A regulator's rubber diaphragm is pushed down by a coil spring and up by air. This part spreads the spring's force over the diaphragm's middle.

Measured from the diaphragm's upper face, with the valve fully open:
- Below the diaphragm is a brass hub, 18 mm diameter. Its 12 mm step comes up flush with the face, and a 7 mm tubular tail rises through this part to be staked over it.
- The spring stands on this part: 22 mm outside, 3.6 mm wire, up to 785 N. It must stay central within about 1 mm.
- The diaphragm rolls upward round this part's edge, in a chamber of 34 mm diameter, and must not be cut.
- After rising 4 mm, this part must stop on a ledge 7.5 mm above the face, which begins at 25.2 mm diameter.
- Damp air, -10 to 60 °C. Quantity: 20,000 a year.

A shallow cup does all four jobs, and at this quantity it is a press part: 1.2 mm DC01 steel, blanked, cupped, trimmed and pierced, then zinc plated against the damp.

The rim is 24 mm inside, so the 22 mm spring can wander by 1 mm at most. Outside it is 26.4 mm, which overlaps the ledge by 0.6 mm all round and still leaves 3.8 mm to the chamber wall for the roll. The rim's height is set by the stop: 7.5 - 4 = 3.5 mm.

The lower edge is bent to a 2.4 mm outside radius, so the diaphragm wraps round a smooth curve instead of a sheared edge. The spring's mean diameter, 18.4 mm, lies almost over the edge of the 18 mm hub, so thin sheet carries the spring's thrust into the hub with little bending. The 7.1 mm hole fits the tail closely for staking.

The part in build123d (millimetres):

```python
"""Diaphragm plate."""

from build123d import *

PLATE_D, PLATE_T, PLATE_H, PLATE_BEND, PLATE_HOLE = 26.4, 1.2, 3.5, 1.2, 7.1


def section(*corners):
    """Half section in the XZ plane, from corners (r, z) or (r, z, fillet radius)."""
    with BuildSketch(Plane.XZ) as sketch:
        Polygon(*[corner[:2] for corner in corners], align=None)
        for r, z, radius in (corner for corner in corners if len(corner) == 3):
            fillet(sketch.vertices().sort_by_distance((r, z, 0))[0], radius)
    return sketch.sketch


r, hole = PLATE_D / 2, PLATE_HOLE / 2
with BuildPart() as plate:
    revolve(section((hole, 0), (r, 0, PLATE_BEND + PLATE_T), (r, PLATE_H), (r - PLATE_T, PLATE_H),
                    (r - PLATE_T, PLATE_T, PLATE_BEND), (hole, PLATE_T)))

result = plate.part
```
